This cover closes a gas regulator on the room side of its diaphragm and houses the setting spring. Heights are from the diaphragm's clamped upper face.

- Screw onto the body's M62x1.5 thread, from -8.65 to -2.15 mm, and press the foil's rim onto a bead about 49 mm across.
- Back the outer foot of the foil's arch, which starts 48 mm across and rises inward at 22°, and clear its crown, 1.4 mm up.
- Stay on the body against the gas under the foil: 13 bar in use, and the inlet's 100 bar if the regulator's seat leaks with the outlet shut.
- Stop a 34 mm plate, its top at 5.0 mm, after it rises 0.2 mm.
- House a 27 mm spring and its 27.5 mm button, up to 51 mm.
- Carry an M10x1 adjusting screw that pushes the button down with up to 1.2 kN. Its 14 mm collar must stop at 54.85 mm when backed off.
- Stop the knob's 16 mm insert at 63.85 mm. The knob's skirt comes down to 33.85 mm; stay within 41 mm diameter above that.
- Keep the inside at room pressure and reveal a torn diaphragm.
- Removable on the wall for service.
- 1,500 a year, indoors.

Thread, clamp face, spring bore and screw thread need a common axis, so the bonnet is one turned piece of 316L bar, with milled flats, passivated.

The 72 mm collar carries the M62x1.5 thread, with a flat face above it that clamps the foil. At 100 bar the gas lifts the bonnet with 10 MPa x π/4 x 49² = 19 kN. Between the chamfers 4.7 mm of full thread engage, and with half their cylinder counted as metal, 19 kN / (0.5 x π x 60.2 x 4.7) is 43 MPa; annealed 316L yields in shear at about 98 MPa. The 28 mm spring bore leaves the spring 0.5 mm a side. Its lower edge forms a shoulder at 5.2 mm, which catches the 34 mm plate after 0.2 mm.

The top is 9 mm thick and gives the adjusting screw 9 mm of thread. With half the thread's cylinder counted as metal, 1.2 kN / (0.5 x π x 8.8 x 9) is 10 MPa. Its underside stops the screw's collar and its upper face the knob's insert, so both ends of the setting range are metal stops.

The neck is 32.6 mm across inside the knob, and its thinnest wall, 2 mm, sees 1.2 kN / 188 mm² = 6 MPa. Below the knob it has an M34x1 thread. Flats 50 mm apart take a spanner for service. A 2 mm side hole vents the spring chamber and lets gas out if the foil tears.

CAD program (FreeCAD, mm):

```python
"""Bonnet. Z = 0 lies 34.15 mm below the diaphragm's clamped upper face."""

import FreeCAD as App
import Part
from FreeCAD import Vector
from math import radians, tan

PANEL_THREAD = (34, 1)
BONNET_THREAD = (62, 1.5)
SCREW_THREAD = (10, 1)
RELIEF = 2
EDGE = 0.5
COLLAR_D, COLLAR_Z0, COLLAR_Z1, STEP_D, STEP_AF, STEP_Z = 72, 25.5, 40, 56, 50, 49.5
PANEL_THREAD_Z = 67
TOWER_D = 32.6
VENT_D = 2
VENT_Z = 37.3
LAND_Z = 34
CHAMBER_D = 48
DIAPHRAGM_T = 0.15
ARCH_ANGLE = 22
STOP_PLATE_D = 34
STOP_PLATE_H = 5
STOP_GAP = 0.2
BONNET_THREAD_L, SPRING_BORE, CEILING_Z, BONNET_Z = 6, 28, 89, 98
CLAMP_Z = LAND_Z + DIAPHRAGM_T
RANGE_SPRING_Z = CLAMP_Z + STOP_PLATE_H


def root(thread):
    return round(thread[0] - 1.5 * thread[1], 1)


def revolved(*points):
    """A round feature about Z, from (diameter, height) points, closed along the axis."""
    points = [(0, points[0][1]), *points, (0, points[-1][1])]
    section = [Vector(d / 2, 0, z) for d, z in dict.fromkeys(points)]
    face = Part.Face(Part.makePolygon(section + section[:1]))
    return face.revolve(Vector(0, 0, 0), Vector(0, 0, 1), 360)


def boss(d, z0, z1, low=0, high=0):
    """A round step, chamfered at its low and high end."""
    return revolved((d - 2 * low, z0), (d, z0 + low), (d, z1 - high), (d - 2 * high, z1))


def bore(d, z0, z1):
    return Part.makeCylinder(d / 2, z1 - z0, Vector(0, 0, z0))


def backing(d, width, z):
    """A short cone that backs a foot of the diaphragm's arch, outward or (width < 0) inward from the diameter d."""
    return (d + width / 5, z), (d + width / 5 + 2 * width, z + abs(width) * tan(radians(ARCH_ANGLE)))


relief_z, stop_z = COLLAR_Z0 + BONNET_THREAD_L, RANGE_SPRING_Z + STOP_GAP

collar = boss(COLLAR_D, COLLAR_Z0, COLLAR_Z1, EDGE, 0.8)
flats = Part.makeBox(COLLAR_D, STEP_AF, STEP_Z - COLLAR_Z1, Vector(-COLLAR_D / 2, -STEP_AF / 2, COLLAR_Z1))
step = boss(STEP_D, COLLAR_Z1, STEP_Z, high=EDGE).common(flats)
bonnet = collar.multiFuse([
    step,
    boss(root(PANEL_THREAD) - EDGE, STEP_Z, PANEL_THREAD_Z + RELIEF),
    boss(PANEL_THREAD[0], STEP_Z + RELIEF, PANEL_THREAD_Z, high=0.7),
    boss(TOWER_D, PANEL_THREAD_Z + RELIEF, BONNET_Z, high=1),
]).removeSplitter()

vent = Part.makeCylinder(VENT_D / 2, (COLLAR_D - STOP_PLATE_D) / 2, Vector(0, -COLLAR_D / 2, VENT_Z), Vector(0, 1, 0))
for tool in (
    bore(BONNET_THREAD[0], COLLAR_Z0, relief_z),
    bore(BONNET_THREAD[0] + 0.4, relief_z, CLAMP_Z),  # the clamp face is greased, and slides on the foil that the dry bead holds
    revolved(*backing(CHAMBER_D, -1, CLAMP_Z), (STOP_PLATE_D + 3, stop_z)),
    bore(SPRING_BORE, stop_z, CEILING_Z),
    bore(SCREW_THREAD[0], CEILING_Z, BONNET_Z),
    vent,
):
    bonnet = bonnet.cut(tool)

result = bonnet.removeSplitter()
Part.show(result)
```
